A quarter-turn latch in the lid of an electrical box swings a cam behind this part and so pulls the lid onto its gasket, with about 130 N. Datum is the inner face of the box's side wall, level with the cam's bearing face. The latch axis is 48.5 mm in from the wall, and the cam reaches 35 mm toward it and is 28 mm wide. Toward the lid, the wall stays flat for 18 mm before its rim bends outward. The box is 1.5 mm steel and is painted after welding. Two latches per box, 240 pieces a year.

The cam stops 13.5 mm short of the wall, so a tongue has to come out and meet it. A small angle of 2 mm S235 does that, laser cut and folded once.

The tongue is 21.5 mm long and overlaps the cam by 8 mm. It is 36 mm wide, 4 mm more than the cam at each side, to allow for a lid that hangs a little off. The other leg stands 17 mm up the wall toward the lid, inside the flat part, and gives the weld its length.

With the whole 130 N at the tongue's tip, bending is 130 x 19.5 = 2,535 N·mm on 36 x 2² / 6 = 24 mm³. That is 106 MPa, under half of the steel's yield.

CAD program (CadQuery, mm):

```python
"""Lid keeper."""

import cadquery as cq

WALL = 2
STARTER_W = 400
STARTER_T = 1.5
LID_LATCH_U = 150
LID_CAM_REACH = 35
LID_CAM_LAP = 8
LID_KEEPER_L, LID_KEEPER_H = 36, 17

reach = STARTER_W / 2 - STARTER_T - LID_LATCH_U - LID_CAM_REACH + LID_CAM_LAP

# The section of a folded sheet. The inside radius is one thickness.
result = (
    cq.Workplane("YZ")
    .moveTo(0, LID_KEEPER_H)
    .lineTo(0, 2 * WALL)
    .tangentArcPoint((2 * WALL, 0), relative=False)
    .lineTo(reach, 0)
    .lineTo(reach, WALL)
    .lineTo(2 * WALL, WALL)
    .tangentArcPoint((WALL, 2 * WALL), relative=False)
    .lineTo(WALL, LID_KEEPER_H)
    .close()
    .extrude(LID_KEEPER_L / 2, both=True)
)
```
